A peristaltic pump squeezes eight tubes with six thin needles, which turn round a shaft like the bars of a cage. A disc half way along keeps the needles from bending. Sizes are from the disc's middle plane and the shaft's axis.

- The needles are of 2 mm stainless steel, evenly spaced on a 22 mm circle. They pass through the disc and must be free to spin in it.
- The shaft is 8 mm thick, with a flat 0.5 mm deep and 5 mm long at the middle plane, facing midway between two needles. It turns the disc at up to four turns a second.
- The tubes are 2.3 mm thick and get squeezed flat on the needles. The nearest run 6.5 mm to either side.
- A fixed bar passes 17 mm from the axis. Along the shaft, 25 mm are free each way.
- Reckon with 48 N sideways on the disc.
- No grease may be used near the tubes. Build rate: 1,000 a year.

Needles that spin in their holes roll over the tubes instead of rubbing them. Without grease this calls for a plastic that slides on steel, so I turn the disc from acetal. The holes are 2.1 mm, for 2 mm needles. Even if one hole took all 48 N, the pressure would be 48 / (2 x 6) = 4 MPa, which acetal bears.

The disc is 6 mm thick. From its face to the nearest tube's centre 3.5 mm remain, enough for the tube when it is squeezed flat. At 32 mm in diameter it leaves 4 mm of material outside the needle holes and clears the fixed bar by 1 mm.

A thin disc would wobble on the shaft: with 0.03 mm of play over 6 mm, its rim could lean by 0.08 mm. A hub on both sides makes the bore 30 mm long and cuts this to 0.016 mm. The hub is 14 mm thick and stays 3 mm inside the needles.

One M3 set screw runs in from the rim, midway between two needle holes, through 12 mm of acetal to the shaft's flat.

The part in FreeCAD (millimetres):

```python
"""Middle disc."""

import FreeCAD as App
import Part
from FreeCAD import Vector
from math import cos, pi, sin

FRONT = Vector(1, 0, 0)
DISC_D = 32
MIDDLE_T = 6
NEEDLES = 6
NEEDLE_D = 2
NEEDLE_R = 11
HUB_D = 14
HUB_L = 12
SHAFT_D = 8


def both(size):
    return -size / 2, size / 2


def rod(d, z, x=0, y=0):
    """A cylinder from z[0] to z[1]."""
    return Part.makeCylinder(d / 2, z[1] - z[0], Vector(x, y, z[0]))


NEEDLE_SPOTS = [(NEEDLE_R * sin(2 * pi * k / NEEDLES), NEEDLE_R * cos(2 * pi * k / NEEDLES)) for k in range(NEEDLES)]


def make_disc(t, hub):
    """The needles spin in its holes; a set screw holds it on the shaft."""
    disc = rod(DISC_D, both(t))
    disc = disc.makeChamfer(0.5, [e for e in disc.Edges if isinstance(e.Curve, Part.Circle)])
    disc = disc.fuse(rod(HUB_D, hub)).removeSplitter()
    disc = disc.cut(rod(SHAFT_D + 0.03, (hub[0] - 1, hub[1] + 1)))
    for x, y in NEEDLE_SPOTS:
        disc = disc.cut(rod(NEEDLE_D + 0.1, both(t + 2), x, y))
    return disc.cut(Part.makeCylinder(3 / 2, DISC_D / 2 + 1, Vector(0, 0, 0), FRONT))


result = make_disc(MIDDLE_T, both(MIDDLE_T + 2 * HUB_L))
Part.show(result)
```
